- Delivers one phase of a 250 kVA transformer: 231 V and 361 A at 50 Hz, from a core giving 7.7 V a turn.
- Datum: limb axis. The coil is oblong, with half circles centred 27 mm in front and 35 mm behind.
- It surrounds a former of radius 83 with a rear flat at 110 mm. The 40 × 5 mm start bar lies on that flat.
- The finish bar, also 40 × 5, has its inner face 135 mm behind the axis.
- Four wedges, 16 mm wide and as high as the coil, fill the gap between limb and former. Two back each flat side, 17 mm in front of the axis and 17 mm behind.
- An insulating cylinder starts at radius 121; keep at least 12 mm of air inside it, after a 1 mm wrap.
- The coil is 600 mm high, with 20 mm at each end kept for packing and sealing.
- Loss: up to 400 W at 120 °C. Natural air; rise up to 100 K at 40 °C ambient.
- Short circuit: 12 kN along the axis and about 0.58 MPa inward.
- 900 a year.

231 / 7.7 = 30 turns. I wind them from copper foil as wide as the free height, 560 mm. Each layer is then one turn, so neighbours differ by only 7.7 V, and 0.18 mm of prepreg between them is enough. Once cured, it also bonds the turns into a stiff shell against the inward pressure. The round ends carry that pressure as hoop compression. The flat sides would bend inward, so they need the wedges behind the former, and the outer group leans on the inner one through glass-fibre sticks in the duct.

Foil 0.35 mm thick has 196 mm², or 1.8 A/mm². With a mean turn of about 0.72 m, the length is 21.6 m and the hot resistance 0.0243 × 21.6 / 196 = 2.7 mΩ. That makes about 350 W, inside the 400 W allowed.

An 8 mm air duct splits the winding into two groups of 15 turns, so heat also leaves from the middle. The duct is interrupted for 64 mm at the rear, where the foil crosses over.

The outer group runs flat at the rear. The finish bar then ends at 140 mm, inside the 142 mm of the full round, and takes nothing from the air gap.

The model, in OpenSCAD:

```openscad
// LV winding. Copper foil with 0.18 prepreg between the turns.

$fn = 360;

CENTRE_FRONT = -27;  // the HV side
CENTRE_REAR = 35;    // the LV side
LV_IN = 83;
DUCT_IN = 91;
DUCT_OUT = 99;
LV_OUT = 107;
FOIL_W = 560;
DUCT_BRIDGE = 64;
STICK_R = 2;
BAR_W = 40;
BAR_T = 5;
// each bar lies on a flat, within the round of former or winding
START_FLAT = 110;
FINISH_FLAT = 135;
FINISH_Y = FINISH_FLAT + BAR_T / 2;

// The plan of a coil surface about its limb.
module oblong(radius) {
    hull()
        for (y = [CENTRE_FRONT, CENTRE_REAR])
            translate([0, y]) circle(radius);
}

// An oblong with a flat at its rear, or the way of a layer that is drawn taut over a bar on that flat.
module flatted(radius, flat, over_bar = false) {
    hull() {
        difference() {
            oblong(radius);
            translate([-radius, flat]) square([2 * radius, radius]);
        }
        if (over_bar)
            translate([-BAR_W / 2, flat]) square([BAR_W, BAR_T]);
    }
}

// The cooling duct, bridged at the rear, with its ends rounded.
module duct() {
    offset(r = STICK_R) offset(delta = -STICK_R)
        difference() {
            oblong(DUCT_OUT);
            oblong(DUCT_IN);
            translate([-DUCT_BRIDGE / 2, 0]) square([DUCT_BRIDGE, FINISH_Y]);
        }
}

linear_extrude(height = FOIL_W)
    difference() {
        flatted(LV_OUT, FINISH_FLAT);
        flatted(LV_IN, START_FLAT, over_bar = true);
        duct();
    }
```
